A joint is needed between the leaning leg of a spraying aircraft and its skid, 1,200 a year at four per aircraft.

Datum: the point where both axes cross, at a right angle.
- Leg: tube 18 mm across, leaning 18° from the vertical, its end 9 mm from the datum.
- Skid: tube 16 mm across, running through without a break.
- Ground: 17.5 mm below the datum, set by foam sleeves elsewhere on the skid. The joint must never touch it.
- Load: 61 N from each leg, standing.
- Both tubes are set on a flat floor at assembly, so each must be free to turn and slide until it is fixed.
- Mud and spray.

Since both tubes are adjusted first and fixed afterwards, each gets its own slit clamp with one M3 screw. Two bores at right angles in one block are quick to mill from 6061-T6, which is then tumbled and anodised.

Both barrels are 21 mm across. The skid's is 24 mm long with a 16.1 mm bore. The leg's runs to 28 mm from the datum and grips 19 mm of tube in an 18.1 mm bore. The leg's end rests on a floor at 9 mm, which is only about 1 mm thick over the crown of the skid's bore, with the skid itself close beneath.

The skid's clamp lug points outboard. With the leg's lean it rises slightly, so the barrel stays the lowest point, 17.5 - 10.5 = 7 mm above the ground. A lug pointing down, in line with the leg, would reach 17 cos 18° + 5 sin 18° = 17.7 mm below the datum and touch.

The part in FreeCAD (millimetres):

```python
"""Skid tee. Z is the leg's axis, Y the skid's."""

import FreeCAD as App
import Part
from FreeCAD import Vector

FIT = 0.1  # play of a tube in its open clamp
M3_CLEAR = 3.4
SLIT, SAW_D, LEAD_IN = 1.2, 32, 0.5  # clamp slits and the saw whose arc ends them
LEG_D = 18
SKID_D = 16
TEE_D, TEE_L, TEE_H, TEE_SEAT = 21, 24, 28, 9
EAR_AT, EAR_W, EAR_D, EAR_SET = 13.5, 10, 7, 5  # the clamp ears on the legs: from the axis, across, round the screw, from the mouth

X, Y, Z = Vector(1, 0, 0), Vector(0, 1, 0), Vector(0, 0, 1)


def rod(d, start, end):
    """A round bar or hole from one point to another."""
    way = end - start
    return Part.makeCylinder(d / 2, way.Length, start, way)


def mouth(d, at, inward):
    """The lead-in chamfer of a bore."""
    return Part.makeCone(d / 2 + LEAD_IN, d / 2 - LEAD_IN, 2 * LEAD_IN, at, inward)


def slot(normal, start, end, d, width):
    """A round-ended bar between two centres, its width centred on them along the normal."""
    way = (end - start).normalize() * (d / 2)
    side = normal.cross(way)
    a, b = start - normal * (width / 2), end - normal * (width / 2)
    outline = Part.Wire([
        Part.LineSegment(a + side, b + side).toShape(),
        Part.Arc(b + side, b + way, b - side).toShape(),
        Part.LineSegment(b - side, a - side).toShape(),
        Part.Arc(a - side, a - way, a + side).toShape(),
    ])
    return Part.Face(outline).extrude(normal * width)


def saw_cut(normal, start, end):
    """A clamp slit across that normal: what the saw sweeps between two centres."""
    return slot(normal, start, end, SAW_D, SLIT)


def clamp_holes(at, toward_head, half_width):
    """Across a slit: the M3 thread and the clearance hole."""
    reach = toward_head * (half_width + 1)
    return [rod(3, at, at - reach), rod(M3_CLEAR, at, at + reach)]


def ear(normal, at, root):
    """A clamp ear across that normal: round about its screw, and running back to the point root."""
    return slot(normal, at, root, EAR_D, EAR_W)


LEG_SAW = LEG_D / 2 - 1 + SAW_D / 2
TEE_EAR_Z, TEE_SAW_Z = TEE_H - EAR_SET, 22
SKID_SAW = -(SKID_D / 2 - 1 + SAW_D / 2)


def tee_form():
    """The skid's clamp lug points outboard, toward -x, so that the foam is the lowest thing by 7."""
    skid = rod(TEE_D, Y * (-TEE_L / 2), Y * (TEE_L / 2))
    leg = rod(TEE_D, Vector(0, 0, 0), Z * TEE_H)
    form = skid.fuse(leg).removeSplitter()
    form = form.fuse(ear(X, Vector(0, EAR_AT, TEE_EAR_Z), Vector(0, 0, TEE_EAR_Z))).removeSplitter()
    lug_l = EAR_AT + EAR_D / 2
    lug = Part.makeBox(lug_l, EAR_D, EAR_W, Vector(-lug_l, -EAR_D / 2, -EAR_W / 2))
    return form.fuse(lug).removeSplitter()


tee = tee_form()
tee = tee.cut([rod(LEG_D + FIT, Z * TEE_SEAT, Z * TEE_H), mouth(LEG_D + FIT, Z * TEE_H, -Z)])
tee = tee.cut([rod(SKID_D + FIT, Y * -TEE_L, Y * TEE_L), mouth(SKID_D + FIT, Y * (TEE_L / 2), -Y)])
tee = tee.cut([
    saw_cut(X, Vector(0, LEG_SAW, TEE_SAW_Z), Vector(0, LEG_SAW, TEE_H + SAW_D)),
    saw_cut(Z, Vector(SKID_SAW, -SAW_D, 0), Vector(SKID_SAW, SAW_D, 0)),
])
tee = tee.cut(clamp_holes(Vector(0, EAR_AT, TEE_EAR_Z), -X, EAR_W / 2))
tee = tee.cut(clamp_holes(Vector(-EAR_AT, 0, 0), Z, EAR_W / 2))

result = tee.removeSplitter()
Part.show(result)
```
